In the dry tail of an underwater vehicle, a block with four fin servos hangs behind this piece, and two electronics units stand on its front; ten are needed a year. From the hull's axis, with (y, z) sideways and up, it seats on a ring face between 88 and 100 mm radius with M4 threads at 94 mm radius, above, below and on both sides, and the servo block offers M4 inserts at (0, 40) and (±40, 0) and a cable collar 34 mm in diameter that stands 4.5 mm forward. A circuit board needs standoffs at (±37.5, 22.5) and (±37.5, 63.5), a motor drive needs M3 screws at (±34, -28) and (±34, -58), and the servos can twist the block about the axis with 32 N m.

The job is to hold a block in the middle of a round opening and offer a flat floor, so a single plate does it. It is laser-cut from 3 mm 5052 sheet and anodised; the threads and the standoffs' holes are drilled in a jig.

A field of 100 × 144 mm carries both electronics units. Two crossed arms, 22 mm wide, reach out to the seat and end at 99.7 mm radius, which centres the plate within 0.3 mm. Beside the field, between the arms, the opening stays free.

The block's three screws lie up to 42.2 mm from their common centre, so the twist puts at most 32 × 0.0422 / 0.00427 = 316 N on one of them, or 26 MPa on the edge of the hole if friction fails. At the seat it is only 85 N a screw. The central hole is 34.6 mm, so the collar passes through and keeps the cables off the sheet's edge. Inner corners at the arms are rounded to 6 mm.

The model, in CadQuery:

```python
"""Core plate. Carries the servo core behind it, and the tail board and the motor drive in front; its four arms centre it in the housing.

It is drawn flat: x and y here are the hull's y (sideways) and z (up), and z runs forward from the seat, with the origin on the hull's axis."""

import math
import cadquery as cq

TAIL_ROOM_R = 100
CORE_SCREW_R = 94
CORE_COLLAR_D = 34
CORE_INSERT_R = 40
CORE_PLATE_T = 3
CORE_PLATE_R = 72
TAIL_BOARD = (84, 50)
TAIL_BOARD_Z = 43
BOARD_HOLE_EDGE = 4.5

MOTOR_DRIVE = (60, 42)
MOTOR_DRIVE_Z = -43
UNIT_FLANGE = 8
CLEARANCE = {3: 3.4, 4: 4.5, 5: 5.5}
SIDES = (1, -1)


def unit_screws(size):
    length, width = size
    return [(a * (length + UNIT_FLANGE) / 2, b * (width / 2 - 6)) for a in SIDES for b in SIDES]


def board_holes(size):
    return [(a * (size[0] / 2 - BOARD_HOLE_EDGE), b * (size[1] / 2 - BOARD_HOLE_EDGE)) for a in SIDES for b in SIDES]


CORE_ARM = 22
TAIL_STANDOFFS = [(x, y + TAIL_BOARD_Z) for x, y in board_holes(TAIL_BOARD)]
DRIVE_SCREWS = [(x, y + MOTOR_DRIVE_Z) for x, y in unit_screws(MOTOR_DRIVE)]


def in_arm_root(edge):
    """Whether an upright edge lies where an arm leaves the plate."""
    c = edge.Center()
    return abs(min(abs(c.x), abs(c.y)) - CORE_ARM / 2) < 0.01 and math.hypot(c.x, c.y) < CORE_PLATE_R + 2


plate = (
    cq.Workplane("XY")
    .rect(2 * CORE_PLATE_R - 44, 2 * CORE_PLATE_R)
    .extrude(CORE_PLATE_T)
    .edges("|Z")
    .fillet(8)
)
for turn in (0, 90):
    arm = cq.Workplane("XY").slot2D(2 * TAIL_ROOM_R - 0.6, CORE_ARM, turn).extrude(CORE_PLATE_T)
    plate = plate.union(arm)
plate = plate.edges("|Z").filter(in_arm_root).fillet(6)

result = (
    plate.faces(">Z")
    .workplane(origin=(0, 0, 0))
    .pushPoints([(0, 0)])
    .hole(CORE_COLLAR_D + 0.6)
    .polarArray(CORE_SCREW_R, 0, 360, 4)
    .hole(CLEARANCE[4])
    .pushPoints([(CORE_INSERT_R, 0), (0, CORE_INSERT_R), (-CORE_INSERT_R, 0)])
    .hole(CLEARANCE[4])
    .pushPoints(DRIVE_SCREWS)
    .hole(3)
    .pushPoints(TAIL_STANDOFFS)
    .hole(4.2)
)
```
